Each bending line of a toy tentacle ends at a ring, and a child must be able to fasten it there without a tight knot. The ring has a hole 3.2 mm square and 3 mm deep, with its top face as zero; the 0.8 mm nylon line comes up through it and pulls down with up to 21 N. Toward the rim 3.5 mm is free from the hole's centre, toward the spine 5 mm, and there is ample room along the rim. The hole's corners are rounded to 0.7 mm, and it stands in a round boss 5.8 mm across, whose top is 0.7 mm above the ring's web. With eight in each toy, that makes 480,000 a year.

A smooth nylon line holds best by its own friction, so the anchor makes it turn several times. There are three 1.1 mm holes in a row: the line comes up the middle one, goes down through one wing and up through the other. That is half a turn over the top and half a turn underneath, where the line also bends some 140° sideways round the anchor's foot: 500° in all, or 8.7 radians. With a friction coefficient of about 0.2, the pull falls from 21 N to 21 / e^(0.2 × 8.7) = 3.7 N. A free end cannot hold even that, so the child ties a plain overhand knot in it above the last hole. The knot is too thick for the hole, and with so little to hold it need not be pulled tight.

The same pull keeps the anchor in place, and no snap is needed. A stem 3 mm square and 2.8 mm long drops into the ring's hole with 0.1 mm of room a side. Being square, it keeps the wings lying along the rim, where there is space for their 10 mm. Across, the plate is only 5.2 mm, within the 3.5 mm free toward the rim.

The plate is 1.2 mm thick with rounded top edges, and stands on a foot 4.2 mm square and 1 mm high round the stem. A flat underside leaves no room for the line to cross from wing to wing: it rests on the boss, and beyond that the gap is 0.7 mm for a 0.8 mm line, so the anchor cannot seat. The foot gives the line 1 mm above the boss. A channel along one side does so too, but it takes away half the seat, and the pull can then tip the anchor. The foot bears on the boss all round, and the child may lead the line past it on either side. Taut against the foot, the line reaches 2.9 mm from the hole's centre, which is also within the 3.5 mm. Acetal is tough enough for the line's sharp turns. All holes run the same way as the stem, so a simple two-part injection mould makes many at a time.

The part in build123d (millimetres):

```python
"""Line anchor. The line goes up the stem, and down and up through the wings, which eases the pull on a knot in its end; its pull keeps the anchor seated."""

import math
from build123d import *

CUT = Mode.SUBTRACT
DRAFT = 1
PLAY = 0.2                      # running clearance between mouldings
LINE = 0.8                      # nylon line
ANCHOR_D = 3.2                  # across the square holes that key the anchors


def rect(x0, x1, y0, y1, r=0):
    return [(x0, y0, r), (x1, y0, r), (x1, y1, r), (x0, y1, r)]


def outline(points, grow=0, z=0):
    """A closed outline through corners (x, y) or (x, y, radius), moved outward by grow."""
    corners = [Vector(p[0], p[1], z) for p in points]
    hand = math.copysign(1, sum(a.cross(b).Z for a, b in zip(corners, corners[1:] + corners[:1])))
    arcs = []
    for k, here in enumerate(corners):
        a, b = (here - corners[k - 1]).normalized(), (corners[(k + 1) % len(corners)] - here).normalized()
        turn = math.atan2(a.cross(b).Z, a.dot(b))
        here += Vector(a.Y + b.Y, -a.X - b.X) * (hand * grow / (1 + a.dot(b)))
        r = points[k][2] if len(points[k]) > 2 else 0
        r = r and max(r + grow * math.copysign(1, turn * hand), 0.2)
        lead = r * math.tan(abs(turn) / 2)
        arcs.append((here - a * lead, here + (b - a).normalized() * (r / math.cos(turn / 2) - r) if r else None, here + b * lead))
    edges = []
    for (start, crown, end), after in zip(arcs, arcs[1:] + arcs[:1]):
        edges += [Edge.make_three_point_arc(start, crown, end)] if crown is not None else []
        edges.append(Edge.make_line(end, after[0]))
    return Wire(edges)


def stack(points, *levels):
    """A solid through one outline at levels (z, grow)."""
    return Solid.make_loft([outline(points, grow, z) for z, grow in levels], ruled=True)


def lean(height, draft=DRAFT):
    return abs(height) * math.tan(math.radians(draft))


def block(points, z0, z1, draft=DRAFT, edge=0, grow=0):
    """The outline stands at z0 and narrows toward z1, where its edge is rounded."""
    solid = stack(points, (z0, grow), (z1, grow - lean(z1 - z0, draft)))
    return solid.fillet(edge, solid.edges().filter_by_position(Axis.Z, z1 - 0.01, z1 + 0.01)) if edge else solid


def turned(*profile):
    """A profile (r, z) or (r, z, radius), revolved about Z."""
    return Solid.revolve(Plane.XZ * Face(outline(profile)), 360, Axis.Z)


def pin(d, z0, z1, draft=DRAFT, tip=0):
    """A round peg, boss or hole of diameter d at z0 that narrows toward z1, where it has a lead-in."""
    r, back = d / 2 - lean(z1 - z0, draft), math.copysign(tip, z1 - z0)
    return turned((0, z0), (d / 2, z0), *([(r, z1 - back), (r - tip, z1)] if tip else [(r, z1)]), (0, z1))


def anchor_stem(grow=0):
    half = ANCHOR_D / 2 + grow
    return rect(-half, half, -half, half, 0.7)


with BuildPart() as part:
    add(block(rect(-2.6, 2.6, -5, 5, 2.4), LINE + PLAY, 2.2, 0, 0.5))
    add(block(anchor_stem(0.5), LINE + PLAY, 0, 0))     # a foot on the ring's boss: the line crosses beside it, under the wings
    add(block(anchor_stem(-PLAY / 2), 0, -2.8, 0, 0.3))
    with Locations((0, 3.1), (0, -3.1)):
        add(pin(1.1, -1, 3, 0), mode=CUT)
    add(pin(1.1, -4, 3, 0), mode=CUT)

result = part.part
```
